- The grip by which one person lifts the front of an electric unicycle, or the whole of it.
- Datum: the front pair of fixing screws, on the mid-plane; x rearward, z up.
- Side plates: 10 mm thick, inner faces at y = ±72. Each takes two M5 screws, at x = 0 and x = 24, which reach 9 mm inward.
- Display: begins at x = 52, its top at z = −1. Gloved fingers must pass between it and the grip.
- Height: nothing above z = 139.
- Machine's centre of mass: well to the rear of the screws.
- Load: 500 N upward, the whole machine.
- Outdoors, in plain view, often knocked; 1,500 a year.

An arch between the side plates gives a grip across the machine and fixes it at both ends. Its legs are 10 mm thick, enough for the M5 threads, and 124 mm apart inside.

The top bar lies 51 mm above the display, which leaves room for gloved fingers, and peaks at z = 60. Both ends of the profile lean back. This brings the grip about 40 mm nearer the centre of mass than the screws and narrows it to some 29 mm, an easier width to hold.

The bar is 9.5 mm thick. Treated as a simple beam over 124 mm, it sees 500 × 124 / 4 = 15.5 N·m, or about 40 MPa. That is low for 6061-T6. The grip lies 52 mm behind the front screws, so each rear screw takes 250 × 52 / 24 = 540 N.

I cut it from an extruded profile. Milled from solid, it would need plate 89 mm thick and lose nine tenths of it as chips, too much at 1,500 a year. The profile has 1 mm to spare on the outside of each leg, which is milled off to give 144 mm across, the room between the side plates. Then the sloping ends are milled, and the screw holes are drilled and tapped from either side. The end edges are chamfered 1.2 mm for the hand, and the part is anodised red.

The part in CadQuery (millimetres):

```python
"""Front handle. Here x = 0 lies 247.5 mm behind the front screws; z = 0 is at the screws."""

from math import radians, tan
import cadquery as cq

FRAME_T = 10
HANDLE_EDGE = 1.2
UPRIGHT_Y = 77
HANDLE_X = -260
HANDLE_L = 47
HANDLE_LEANS = (42, 30)
HANDLE_SCREWS = (-247.5, -223.5)

start = HANDLE_X
length = HANDLE_L
leans = HANDLE_LEANS
screws = HANDLE_SCREWS


def both(*half):
    """Corners on the +x side, and their mirror images."""
    return [*half, *[(-x, y) for x, y in reversed(half)]]


def arch(corners, shoulder_r, top_r):
    """A long bar along X with rounded shoulders and top corners."""
    return (
        cq.Workplane("YZ")
        .workplane(offset=start - 20)
        .polyline(corners)
        .close()
        .extrude(length + 80)
        .edges("|X")
        .edges("not(<Z or >Z)")
        .fillet(shoulder_r)
        .edges("|X and >Z")
        .fillet(top_r)
    )


y = UPRIGHT_Y - FRAME_T / 2
outer = arch(both((y, -8), (y, 29), (38, 60)), 20, 12)
inner = arch(both((y - FRAME_T, -20), (y - FRAME_T, 24.5), (34, 50.5)), 12, 6)
bar = outer.cut(inner).edges("|X and <Z").fillet(3.5)

# The leaning ends, seen from the side
low, high = -20, 70
back, front = (tan(radians(lean)) for lean in leans)
side = (
    cq.Workplane("XZ")
    .polyline(
        [
            (start + low * back, low),
            (start + length + low * front, low),
            (start + length + high * front, high),
            (start + high * back, high),
        ]
    )
    .close()
    .extrude(UPRIGHT_Y + FRAME_T, both=True)
)
bar = (
    bar.intersect(side)
    .faces()
    .filter(lambda f: abs(f.normalAt().x) > 0.5)
    .edges()
    .chamfer(HANDLE_EDGE)
)

# Screw holes through both legs
holes = (
    cq.Workplane("XZ")
    .pushPoints([(x, 0) for x in screws])
    .circle(5 / 2)
    .extrude(UPRIGHT_Y, both=True)
)

result = bar.cut(holes)
```
